In a robot's forearm a small motor drives the wrist by belt. The motor hangs from a plate on the forearm's flat side, and the plate sits too low: the two belt pulleys are out of line by 3 mm. The side itself is milled flat in one pass for a cover and can't have raised pads.

- Support the plate 3 mm above the side, along both of its side edges.
- Four M3 screws hold the plate through slots. They stand 24.5 mm to each side of the motor's middle and 10 mm before and behind it.
- The motor is 40 mm square and hangs through an opening between the supports; the plate is 59 mm wide.
- The motor slides 1 mm either way along the belt when it is tensioned, and the supports must stay put.
- Belt pull is below 100 N.

Two flat strips do it, one under each side edge of the plate. Each takes two screws, so it can't turn when the plate is slid to tension the belt.

The thickness is the error itself, 3 mm, and sheet of that gauge needs no milling. 6061 is stiff enough by far for a belt pull under 100 N, and it matches the aluminium round it.

The room between motor and plate edge sets the width. The motor's side is 20 mm from the middle and the plate's edge 29.5 mm. A strip 7.4 mm wide, centred on the screws at 24.5 mm, reaches from 20.8 to 28.2 mm and touches neither. It is 32 mm long, which leaves 6 mm beyond each screw.

The holes are round, 3.4 mm for M3, and 20 mm apart; only the plate has slots. Outline and holes are laser-cut in one go and deburred. Both strips are alike and fit either way up.

The model, in OpenSCAD:

```openscad
// Motor spacer, one of two alike. The origin is midway between its two screws, 24.5 mm to the side of the motor's middle; x runs along the belt, and z = 0 lies on the forearm's side.

$fn = 96;

eps = 0.01;

size = [32, 7.4];
r = 2;
thickness = 3;
clear = 3.4;
holes = [10, -10];

module oblong(size, r) {
    offset(r = r)
        square([size[0] - 2 * r, size[1] - 2 * r], center = true);
}

difference() {
    linear_extrude(height = thickness)
        oblong(size, r);

    for (x = holes)
        translate([x, 0, -eps])
            cylinder(h = thickness + 2 * eps, d = clear);
}
```
